This is the fixed section of a telescopic boom for glass; an actuator housing is welded along its top. Distances are ahead of the boom's hinge.

Two side cheeks, 125 mm apart inside, are welded to its flanks, carry it from the hinge and end at 495 mm. It must start at least 160 ahead to clear the mast. The sliding section is a 100 mm square tube whose rear end moves from 355 to 1,155. Its 5 mm wear pads, 80 mm long, have shims. Four sit in our section's mouth, one a side, each on two M6 screws 40 mm apart across the boom.

Hoses, a bundle up to 45 mm wide, enter from below at 305. A box hangs on M5 screws in both flanks: at 460 and 740, 38 below the centreline, and at 855, 28 above it.

Loads: 725 kg at 2,570, 590 at 2,820 or 455 at 3,070. At 3,270, fully out, it is 380 kg, or 455 with the boom above 22 degrees. Outdoors; 150 a year.

The cheeks fix the outside at 125 mm, so I look for a stock square tube of that size. With a 6 mm wall it is 113 inside, which leaves 6.5 mm a side round the sliding tube for a 5 mm pad and its shim.

Bending is worst where the cheeks end: 7.11 kN × (2.57 - 0.495) m = 14.8 kN m. The section modulus is about 102,600 mm³, so the pane causes 144 MPa in S355, before the boom's own weight.

I saw it 1,635 mm long, from 165 to 1,800 ahead. With the inner section fully out, 645 mm of overlap is left. The ends are brushed, then the holes are drilled: pairs for the pad screws in all four walls at the mouth, the box's screw holes through both flanks, and a 50 mm hose hole in the underside only. That hole lies between the cheeks, which stiffen the tube there.

The part in build123d (millimetres):

```python
"""Outer boom.

z runs forward along the boom, from 245 mm ahead of its hinge, and y points down.
BOOM_Z and the second figure of each of TRAY_SCREWS are heights above the ground with the boom level.
"""

from functools import cache
from math import atan2, cos, degrees, hypot, radians, sin, tan
from build123d import *

SIDES = (-1, 1)
EDGE_BREAK = 0.3  # brushed by hand onto the cut edges that lie open, before welding and coating
BOOM_Z, BOOM, BOOM_WALL, BOOM_REAR, BOOM_MOUTH = 1610, 125, 6, -80, 1555  # drawn tube with its inside bead scarfed
PAD_L = 80
PAD_SCREW = 20
HOSE_HOLE_Y = 60
HOSE_HOLE = 50
TRAY_SCREWS = [(215, 1572), (495, 1572), (610, 1638)]


def polar(r, angle, about=(0, 0)):
    return (about[0] + r * cos(radians(angle)), about[1] + r * sin(radians(angle)))


def heading(a, b):
    return degrees(atan2(b[1] - a[1], b[0] - a[0]))


def span(a, b):
    return hypot(b[0] - a[0], b[1] - a[1])


def closed(bends):
    """The face inside corners given as (way in, middle, way out), joined by straight lines."""
    edges = []
    for (a, middle, b), (following, _, _) in zip(bends, bends[1:] + bends[:1]):
        if span(a, b) > 1e-6:
            edges.append(Edge.make_three_point_arc(a, middle, b))
        if span(b, following) > 1e-6:
            edges.append(Edge.make_line(b, following))
    face = Face(Wire(edges))
    return face if face.normal_at().Z > 0 else -face


def outline(*corners):
    """A face through corners (x, y) or (x, y, fillet radius)."""
    bends = []
    for k, corner in enumerate(corners):
        at, r = corner[:2], corner[2] if len(corner) > 2 else 0
        back, on = heading(at, corners[k - 1]), heading(at, corners[(k + 1) % len(corners)])
        half = ((on - back + 180) % 360 - 180) / 2
        leg, gap = r / tan(radians(abs(half))), r / sin(radians(abs(half))) - r
        bends.append((polar(leg, back, at), polar(gap, back + half, at), polar(leg, on, at)))
    return closed(bends)


def rect(x0, x1, y0, y1, r=0):
    return outline((x0, y0, r), (x1, y0, r), (x1, y1, r), (x0, y1, r))


def square(w, h, r=0):
    return rect(-w / 2, w / 2, -h / 2, h / 2, r)


def hollow_section(w, h, wall):
    return Face(square(w, h, 2 * wall).outer_wire(), [square(w - 2 * wall, h - 2 * wall, wall).outer_wire()])


def holes(d, *spots, on=Plane.XY, depth=None):
    with Locations(*[on.location * Pos(*spot) for spot in spots]):
        Hole(d / 2, depth)


def pad(face, z0, z1, on=Plane.XY, mode=Mode.ADD):
    extrude(on.offset(z0) * face, z1 - z0, dir=on.z_dir, mode=mode)


def break_edges(part, axis=Axis.Z, by=chamfer):
    """All round both faces of a plate, or both ends of a tube."""
    faces = part.faces().sort_by(axis)
    by(faces[0].edges() + faces[-1].edges(), EDGE_BREAK)


@cache
def make_outer_boom():
    mouth = [(s * PAD_SCREW, BOOM_MOUTH - PAD_L / 2 - 5) for s in SIDES]
    with BuildPart() as part:
        pad(hollow_section(BOOM, BOOM, BOOM_WALL), BOOM_REAR, BOOM_MOUTH)
        break_edges(part)
        holes(5, *[(BOOM_Z - z, y) for y, z in TRAY_SCREWS], on=Plane.YZ)
        for on in (Plane.XZ, Plane.YZ):
            holes(6, *mouth, on=on)
        holes(HOSE_HOLE, (0, HOSE_HOLE_Y), on=Plane.XZ.offset(-BOOM / 2), depth=10)  # hoses
    return part.part


result = make_outer_boom()
```
